Design the inner end cover of a robot's hub motor. It closes the turning hub, holds one bearing and passes brake torque to the wheel. Datum: z along the axle, 0 at the tyre's middle, negative toward the robot.

- Hub: end face at z = −20, bore 104 mm, six M3 threads on a 110 mm circle
- Tyre: 40 mm wide, on a 116 mm rim; must not creep off this end
- Standing axle: 17 mm, with a collar at z = −14 that locates the bearing
- Bearing 17 × 35 × 10; shaft seal 17 × 30 × 7 on its robot side
- Brake disc at z = −31 to −28.6, bore 44.2 mm with flats 40.2 mm apart; torque 4 N m
- Brake housing: z = −44 to −27, open to 48 mm diameter down to z = −34
- Encoder ring 44 × 52 × 3.4; its face belongs at z = −14.6
- Windings and sensor board reach z = −17 outside 55 mm diameter
- Wheel load up to 441 N; other bearing centred at z = 22
- 400 a year

Bearing, seal, encoder and hub must all run true to one axis, so the cover is turned from a 6061-T6 billet, then drilled, flatted and powder-coated with its fits masked.

A spigot of 103.96 mm enters the hub by 2 mm and centres it. The 122 mm flange, 4 mm thick, stands 3 mm above the rim all round and traps the tyre. Its outer face at z = −24 clears the brake housing by 3 mm.

The 44 mm boss runs from z = −32.5 to −14. Inside, a 34.98 mm seat grips the bearing's turning outer ring, against a shoulder where the bore drops to 30 mm for the seal. The bearing takes 441 × 22 / 41 = 237 N, and 4.5 mm of wall surrounds it. Outside, the encoder ring sits against the inner face at z = −18.

Two flats 40 mm apart and 6.5 mm long drive the brake disc and leave 5 mm of wall over the seal.

The model, in CadQuery:

```python
"""Hub cover."""

import cadquery as cq

SIDES = (-1, 1)  # left, right
CLEAR = {3: 3.4, 4: 4.5, 5: 5.5, 6: 6.6, 8: 9}  # ISO 273, medium
TYRE_W = 40
FLANGE_D = 122
HUB_BOSS_D = 44
RING_D = 104
LARGE_BEARING = (17, 35, 10, 22.8)
SEAL = (17, 30, 7)
SEAT_TIGHT = 0.02
COVER_T, COVER_SPIGOT, COVER_END, COVER_BOSS_END, COVER_PLAY = 4, 2, -32.5, -14, 0.04
COVER_SCREWS = 6
COVER_PCD = 110
BRAKE_AF = 40
BRAKE_FLAT_L = 6.5
LEAD_IN = 0.5


def turned(*profile):
    """Revolves (diameter, z) points about z."""
    return cq.Workplane("XZ").polyline([(d / 2, z) for d, z in profile]).close().revolve(360, (0, 0, 0), (0, 1, 0))


def make_hub_cover():
    seat, width = LARGE_BEARING[1] - SEAT_TIGHT, LARGE_BEARING[2]
    face, c, spigot = -TYRE_W / 2, LEAD_IN, RING_D - COVER_PLAY
    cover = turned(
        (SEAL[1] + 2 * c, COVER_END), (HUB_BOSS_D - 2 * c, COVER_END), (HUB_BOSS_D, COVER_END + c), (HUB_BOSS_D, face - COVER_T),
        (FLANGE_D - 2 * c, face - COVER_T), (FLANGE_D, face - COVER_T + c), (FLANGE_D, face), (spigot, face), (spigot, face + COVER_SPIGOT - c),
        (spigot - 2 * c, face + COVER_SPIGOT), (HUB_BOSS_D, face + COVER_SPIGOT), (HUB_BOSS_D, COVER_BOSS_END - c),
        (HUB_BOSS_D - 2 * c, COVER_BOSS_END), (seat + 2 * c, COVER_BOSS_END), (seat, COVER_BOSS_END - c), (seat, COVER_BOSS_END - width),
        (SEAL[1], COVER_BOSS_END - width), (SEAL[1], COVER_END + c))
    end = cq.Workplane("XY", origin=(0, 0, COVER_END))
    screws = end.polarArray(COVER_PCD / 2, 0, 360, COVER_SCREWS).circle(CLEAR[3] / 2).extrude(COVER_BOSS_END - COVER_END)
    # flats that turn the brake's disc
    flats = (
        end.pushPoints([(0, side * (BRAKE_AF / 2 + HUB_BOSS_D) / 2) for side in SIDES])
        .rect(2 * HUB_BOSS_D, HUB_BOSS_D - BRAKE_AF / 2)
        .extrude(BRAKE_FLAT_L)
    )
    return cover.cut(screws).cut(flats)


result = make_hub_cover()
```
